An air-driven tube lies along the back of a finger, with its axis 10 mm above the finger's cloth cover. When it lengthens, something under it must hold the two ends together so that the finger curls. The hand-end foot is 16.4 mm long. From its rear end, seven more sewn feet are centred at 29.7 mm and then every 18 mm along the cloth; the last reaches 6.5 mm past its centre. The first foot leaves a channel 12.4 mm wide and 1 mm deep; the others are 16.8 mm wide. The tube's folds hang to 1.5 mm above the cover. The pull is 15 N at most. As the finger curls, this piece must grow by about 31 mm over the seven links, and beyond that the length must hold. Each year takes 60,000.

Two demands conflict here: grow with the finger, then stop. Plain elastic never stops, and plain tape never grows. Stretch-stop polyester webbing does both, because its warps are gathered on elastic and come taut after 4.5 mm in each link, or 31.5 mm over seven.

One length of about 144 mm runs under all eight feet, so no joint lies in the path of the pull. It is 1 mm thick, which leaves 0.5 mm under the folds, and 16 mm wide, just inside the feet. The tail is 12 mm wide to lie in the channel of the first foot. Between the first two feet the strip narrows to 6 mm. That is its weakest section, and 15 N over 6 mm² is 2.5 MPa, little for polyester.

It is laser cut, which melts the cut yarns together so that the narrow part does not fray.

The part in CadQuery (millimetres):

```python
"""Strip. One length from the root foot to the tip foot: it takes the whole thrust of the tube, and bridges the cover's seam."""

import math
import cadquery as cq

PITCH = 18  # clip to clip along the unstretched cloth
ROOT_BEND, MID_BEND, TIP_BEND = 10, 15, 25  # the set of one group of folds: on the hand, along the finger, at the fingertip
KNUCKLE = 2  # the clip just ahead of the knuckle joint; the web between two fingers lies at the next one
DIGITS = {  # knuckle clip on the hand, heading, droop, roll, groups of folds
    "little": ((-21, -33.5, -9), 1.5, 22.5, 0, 6),
    "ring": ((-28.5, -11.5, -3), 0, 11, 0, 7),
    "middle": ((-35.5, 11, 3), -1.5, 8, 0, 7),
    "index": ((-28.5, 33.5, 0), -4, 9.5, 0, 7),
    "thumb": ((-6, 75, -25.5), -19, 15, 33, 5),
}
CLIP_L = 7
FOOT_END = 1.2
TOE = 3
ROOT_L = 14
ROOT_REAR = CLIP_L / 2 - ROOT_L
STRIP_T = 1
STRIP_W = 16
TAIL_W, WAIST_W, WAIST_TAPER = 12, 6, 2  # of the strip: under the root foot, and under the first folds


def tan(angle):
    return math.tan(math.radians(angle))


def bends(digit):
    return [ROOT_BEND] * KNUCKLE + [MID_BEND] * (DIGITS[digit][4] - KNUCKLE - 1) + [TIP_BEND]


def radius(bend):
    """Of the top of the cloth between two clips."""
    return PITCH / 2 / tan(bend / 2)


def walk(path):
    """Frames along the middle of a band that starts at the origin toward +x. A step is a length, or (radius, angle) for a bend, up if positive."""
    frames = [cq.Location((0, 0, 0))]
    for leg in path:
        if isinstance(leg, tuple):
            centre = math.copysign(leg[0], leg[1])
            turn = cq.Location((0, 0, 0), (0, 1, 0), -leg[1])
            frames.append(frames[-1] * cq.Location((0, 0, centre)) * turn * cq.Location((0, 0, -centre)))
        else:
            frames.append(frames[-1] * cq.Location((leg, 0, 0)))
    return frames


def band_section(path, thickness):
    """The edge of such a band, as a closed outline in the XZ plane."""
    frames = walk(path)

    def at(frame, side):
        x, _, z = (frame * cq.Location((0, 0, side * thickness / 2))).toTuple()[0]
        return x, z

    def draw(section, frame, leg, end, side):
        if isinstance(leg, tuple):
            middle = frame * walk([(leg[0], leg[1] / 2)])[-1]
            return section.threePointArc(at(middle, side), at(end, side))
        return section.lineTo(*at(end, side))

    legs = list(zip(frames, path, frames[1:]))
    section = cq.Workplane("XZ").moveTo(*at(frames[0], 1))
    for frame, leg, after in legs:
        section = draw(section, frame, leg, after, 1)
    section = section.lineTo(*at(frames[-1], -1))
    for frame, leg, after in reversed(legs):
        section = draw(section, frame, leg, frame, -1)
    return section.close()


def make_band(path, thickness, width):
    return band_section(path, thickness).extrude(width / 2, both=True)


def digit_path(digit, z, behind, nose):
    """Along a digit, z above the top of its cloth: from so many degrees behind the knuckle clip to so far past the tip cap's middle."""
    return [(radius(ROOT_BEND) + z, -behind), (radius(MID_BEND) + z, -MID_BEND * bends(digit).count(MID_BEND)), (radius(TIP_BEND) + z, -TIP_BEND), nose]


TAIL_L = FOOT_END - ROOT_REAR  # from the rear end of the strip to the root block's frame
WAIST = (TAIL_L + CLIP_L / 2 + FOOT_END - WAIST_TAPER, TAIL_L + PITCH - CLIP_L / 2 - FOOT_END)
STRIP_EDGE = [(0, TAIL_W / 2), (WAIST[0], TAIL_W / 2), (WAIST[0] + WAIST_TAPER, WAIST_W / 2), (WAIST[1] - WAIST_TAPER, WAIST_W / 2), (WAIST[1], STRIP_W / 2)]


def strip_path(digit):
    return [TAIL_L, *digit_path(digit, STRIP_T / 2, KNUCKLE * ROOT_BEND, CLIP_L / 2 + TOE)]


digit = "ring"

side_cut = (
    cq.Workplane("XY")
    .polyline([*STRIP_EDGE, (WAIST[1], STRIP_W), (0, STRIP_W)])
    .close()
    .extrude(3 * STRIP_T, both=True)
)
strip = make_band(strip_path(digit), STRIP_T, STRIP_W).cut(side_cut).cut(side_cut.mirror("XZ"))

result = strip
```
